We need the hub that joins the lid lock's crank to its gear motor, and through which a user can turn the crank by hand after a power failure.

Distances run forward from the lock plate's face, along the shaft axis. The shaft is 8 mm in diameter, ends at 23 mm and has a flat 3 mm from its axis. The crank is a 5 mm plate with a 12 mm hole, lying from 1.75 to 6.75 mm. Link ends sweep past it, 9.5 mm from the axis, and their screw heads reach 16.5 mm forward. A screwdriver or key can reach the hub from above.

The user puts a 6 mm hexagon key through a 12 mm hole in the fascia. The plug that normally closes this hole has legs reaching back to 48 mm.

The motor gives 1.5 N·m; by hand expect about 2 N·m, still to be tested. Build rate: 2,000 a year.

Motor and key both have to turn the crank, so the hub takes the shaft at one end and the key at the other. It is turned from S235 bar, which also brazes well to the steel crank.

An 11.9 mm spigot, 5 mm long, fills the crank's hole, and the 16 mm body in front of it forms a shoulder that sets the crank square. At 2 N·m the brazed joint sees 2,000 / (π × 11.9 × 5 × 5.95) = 1.8 MPa. The body clears the passing link ends by 1.5 mm.

The 8.1 mm bore takes 21 mm of shaft. An M4 set screw bears on the flat, 17 mm from the hub's rear end: still over the shaft, but in front of the links' screw heads. The 4 mm wall gives it more than five turns.

At 44 mm long, the hub ends 2.25 mm short of the plug's legs, which brings the 10 mm deep hexagon close behind the opening.

The model, in FreeCAD:

```python
"""Release socket. The crank's hub: the motor drives it by a set screw on the shaft's flat, the release key by its hexagon.

z runs forward from the hub's rear end, which lies 1.75 mm in front of the lock plate's face.
"""

import math
import FreeCAD as App
import Part
from FreeCAD import Vector

KEY_AF = 6
PLATE_T = 5
GEAR_SHAFT = 8
SOCKET_D, SOCKET_SPIGOT, SOCKET_L, SOCKET_HEX, SET_SCREW_Z = 16, 12, 44, 10, 17


def turned(*points):
    """A solid of revolution about z through (r, z) points."""
    section = Part.makePolygon([Vector(x, 0, z) for x, z in points + points[:1]])
    return Part.Face(section).revolve(Vector(0, 0, 0), Vector(0, 0, 1), 360)


r, spigot, seat = GEAR_SHAFT / 2 + 0.05, SOCKET_SPIGOT / 2 - 0.05, SOCKET_L - SOCKET_HEX
socket = turned((r, 0), (spigot - 0.3, 0), (spigot, 0.3), (spigot, PLATE_T), (SOCKET_D / 2, PLATE_T), (SOCKET_D / 2, SOCKET_L), (KEY_AF / 2, SOCKET_L), (KEY_AF / 2, seat), (r, seat - 0.4))

corner = (KEY_AF / 2 + 0.03) / math.cos(math.radians(30))
hexagon = Part.makePolygon([
    Vector(corner * math.cos(math.radians(60 * i)), corner * math.sin(math.radians(60 * i)), SOCKET_L)
    for i in range(6)
] + [Vector(corner, 0, SOCKET_L)])
socket = socket.cut(Part.Face(hexagon).extrude(Vector(0, 0, -SOCKET_HEX - 1)))  # takes the 6 mm hexagon key

set_screw = Part.makeCylinder(4 / 2, SOCKET_D, Vector(0, 0, SET_SCREW_Z), Vector(0, 1, 0))
socket = socket.cut(set_screw)

result = socket.removeSplitter()
Part.show(result)
```
